Design the plate that forms the top, and equally the bottom, of a telescopic boom's welded outer box. Measure from the upright swing axis, forward positive.

The box's 12 mm sides are 283 mm high, with outer faces 319 mm apart, and run from −170 to 1,000 mm. At the axis a pivot boss is welded on outside; its 80 mm bush seat is bored by a bar passing through the box. Slide pads inside the mouth are adjusted by M16 bolts at 948 mm, 75 mm either side of the centre line. Grease nipples, M10 × 1, are needed at 560 and 915 mm, 100 mm left of the centre line on top and 100 mm right of it below. A 15 mm doubler, welded on outside from 606 to 992 mm, holds the pad bolts' threads and has a 22 mm hole round the front nipple. At full reach the inner boom's tail pad, 120 mm long and 250 mm wide, presses the top plate upward at 560 mm with about 60 kN.

The boom's bending moment at the pivot is 40 kN m. Sixty a year, painted, outdoors.

This plate carries the boom's bending as plain tension or compression. The two plates' middles are 295 mm apart, so the force is 40,000 / 295 = 136 kN. At the pivot hole, (319 − 82) × 12 = 2,844 mm² remains, giving 48 MPa even with no help from the sides. The tail pad works the plate harder, across its width. It bears mostly over the inner boom's sides, so each half of its 60 kN acts about 45 mm inside the box's side: 30 × 45 = 1,350 kN mm. Spread over some 280 mm of the plate's length, with a section modulus of 280 × 12² / 6 = 6,720 mm³, that is about 200 MPa, again with no help from the sides. Laser-cut 12 mm S355, which yields at 355 MPa, leaves a factor of about 1.8, and matches the sides for welding.

It is 319 mm wide, to lie over both sides, and 1,185 mm long, running 15 mm past their tail.

- **Long edges:** bevelled 9 mm on the inner face. Against the side's edge this opens a vee from outside for a deep seam, with 3 mm left at the root to hold the weld.
- **Pivot hole:** 82 mm, so the boring bar's cut clears it.
- **Mouth:** two 17.5 mm holes pass the pad bolts freely.
- **Grease:** two holes tapped M10 × 1.

The part in build123d (millimetres):

```python
"""Boom chord. Top and bottom plate."""

from build123d import *

REACH_TRAVEL = 480
PLATE_12 = 12
CLEARANCE = {6: 6.6, 8: 9, 10: 11, 12: 13.5, 16: 17.5, 20: 22}  # screw holes
SHIM = 2  # behind each slide pad; the pack is made up to suit the weldment, 0 to 4 thick
WELD_BEVEL = 9  # opens the booms' long seams to a vee, 3 short of the inside; the beads that fill them are not drawn
NIPPLE_THREAD = 10
SWING_HOLE = 82
SLIDER_HALF_WIDTH = 132
PAD_THICK = 13
PAD_PLAY = 0.5
PAD_ROOM = PAD_THICK + SHIM + PAD_PLAY
BORE_HALF_WIDTH = SLIDER_HALF_WIDTH + PAD_ROOM
BOOM_HALF_WIDTH = BORE_HALF_WIDTH + PLATE_12
CHORD_TAIL = -185
MOUTH = 1000
PAD_BOLT_X = 948
PAD_BOLT_SPREAD = 75
PAD_GROOVE, MOUTH_GROOVE_X = 200, -33  # runs across a pad, and is fed at its left end
SLIDER_IN = 15
TAIL_PAD_X = 65


def outline(*corners):
    """A plate's outline through corners (x, y) or (x, y, radius)."""
    points = [c[:2] for c in corners]
    turning = sum(a[0] * b[1] - b[0] * a[1] for a, b in zip(points, points[1:] + points[:1]))
    with BuildSketch() as shape:
        Polygon(*(points if turning > 0 else points[::-1]), align=None)
        for x, y, *radius in corners:
            if radius:
                fillet(shape.vertices().sort_by_distance((x, y, 0))[0], radius[0])
    return shape.sketch


def plate(shape, thickness, holes=()):
    """A cut plate on z = 0, with through holes (x, y, diameter)."""
    with BuildPart() as part:
        extrude(shape, amount=thickness)
        for x, y, diameter in holes:
            with Locations((x, y)):
                Hole(diameter / 2)
    return part.part


PAD_BOLTS = [(PAD_BOLT_X, side * PAD_BOLT_SPREAD) for side in (1, -1)]
PAD_NIPPLES = [(x, PAD_GROOVE / 2) for x in (PAD_BOLT_X + MOUTH_GROOVE_X, SLIDER_IN + REACH_TRAVEL + TAIL_PAD_X)]


def boom_chord_blank():
    half = BOOM_HALF_WIDTH
    shape = outline((CHORD_TAIL, -half, 10), (MOUTH, -half), (MOUTH, half), (CHORD_TAIL, half, 10))
    return plate(shape, PLATE_12, [(0, 0, SWING_HOLE), *[(x, y, CLEARANCE[16]) for x, y in PAD_BOLTS], *[(x, y, NIPPLE_THREAD) for x, y in PAD_NIPPLES]])


blank = boom_chord_blank()
half = BOOM_HALF_WIDTH

box = blank.bounding_box()
with BuildPart() as part:
    add(blank)
    with BuildSketch(Plane.YZ.offset(box.min.X)):
        for side in (1, -1):
            add(outline((side * (half - WELD_BEVEL), 0), (side * half, 0), (side * half, WELD_BEVEL)))
    extrude(amount=box.size.X, mode=Mode.SUBTRACT)

result = part.part
```
